Two swivel castors at the front of a 92 kg outdoor robot need a common carrier that rocks 3.9 degrees each way about a fore-and-aft pin, so that both keep the ground. Take the castors' top faces as datum. Their plates are 100 x 85 mm with M8 holes at 80 x 60 mm, centred 135 mm to each side. The pivot boss, 26 mm in diameter and 104 mm long, has its axis 30 mm above the datum, between lugs 107 mm apart. Frame rails cross overhead at 181 to 211 mm from the centre, with their undersides at 58 mm; under each, at 196 mm, stands a spring round two M6 rubber buffers, one on the carrier and one on the rail, which meet at full rock. Each castor can push up with 850 N, shocks included; its wheel trails by 38 mm and may swivel outward. Water and grit are thrown at it, and 30 are needed a year.

The load is bending, worst with a wheel swivelled outward: 850 N × (135 + 38) mm = 147 N·m at the pivot. A flat 4 mm strip 104 mm wide would see 147,000 / 277 = 531 MPa, above the yield of S235. Two flanges bent up from the same sheet cure that. With 52 mm of height at the middle, the section through the boss holes has a modulus of about 3,000 mm³, so the stress is 49 MPa.

The flanges also hold the boss, which is welded into a 26.3 mm hole in each. The channel is 104 mm wide, which leaves 1.5 mm to each lug for the bushes' flanges.

At full height the flanges would strike the rails: they would have 6 mm of room, and the beam rises 13 mm there. They therefore taper from 52 mm to 24 mm at the ends of the 430 mm length. Laser cutting gives the outline and all holes, and two bends finish the form. It is powder coated after welding.

The model, in build123d:

```python
"""Castor beam. A channel that rocks on the pivot pin, so that all four wheels keep the ground."""

from build123d import *

SIDES = (-1, 1)
CLEAR = {3: 3.4, 4: 4.5, 5: 5.5, 6: 6.6, 8: 9}  # clearance holes, ISO 273
RAIL_X = 196
CASTOR_X = 135
CASTOR_H = 155
CASTOR_HOLES = (80, 60)
BEAM_L = 430
BEAM_W = 104
BEAM_T = 4
PIVOT_Z = 185
BOSS_D = 26


def square_of(x, y=None, at=(0, 0)):
    return [(at[0] + i * x / 2, at[1] + j * (x if y is None else y) / 2) for i in SIDES for j in SIDES]


def folded(points, thickness):
    """The edge of a bent sheet, from its middle line; bends have an inner radius of one thickness."""
    with BuildSketch() as edge:
        with BuildLine():
            FilletPolyline(*points, radius=1.5 * thickness)
        trace(line_width=thickness)
    return edge.sketch


def holes(points, d):
    """Cuts round holes in the sketch that is being drawn."""
    with Locations(*points):
        Circle(d / 2, mode=Mode.SUBTRACT)


wide, rise = (BEAM_W - BEAM_T) / 2, PIVOT_Z - CASTOR_H
with BuildPart() as beam:
    with BuildSketch(Plane.YZ):
        add(folded([(-wide, rise + 22), (-wide, BEAM_T / 2), (wide, BEAM_T / 2), (wide, rise + 22)], BEAM_T))
    extrude(amount=BEAM_L / 2, both=True)
    with BuildSketch(Plane.XZ):
        Polygon((-BEAM_L / 2, 0), (BEAM_L / 2, 0), (BEAM_L / 2, 24), (40, rise + 22), (-40, rise + 22), (-BEAM_L / 2, 24), align=None)
        holes([(0, rise)], BOSS_D + 0.3)
    extrude(amount=BEAM_W, both=True, mode=Mode.INTERSECT)
    for side in SIDES:
        with Locations(*square_of(*CASTOR_HOLES, (side * CASTOR_X, 0))):
            Hole(CLEAR[8] / 2)
        with Locations((side * RAIL_X, 0)):
            Hole(CLEAR[6] / 2)

result = beam.part
```
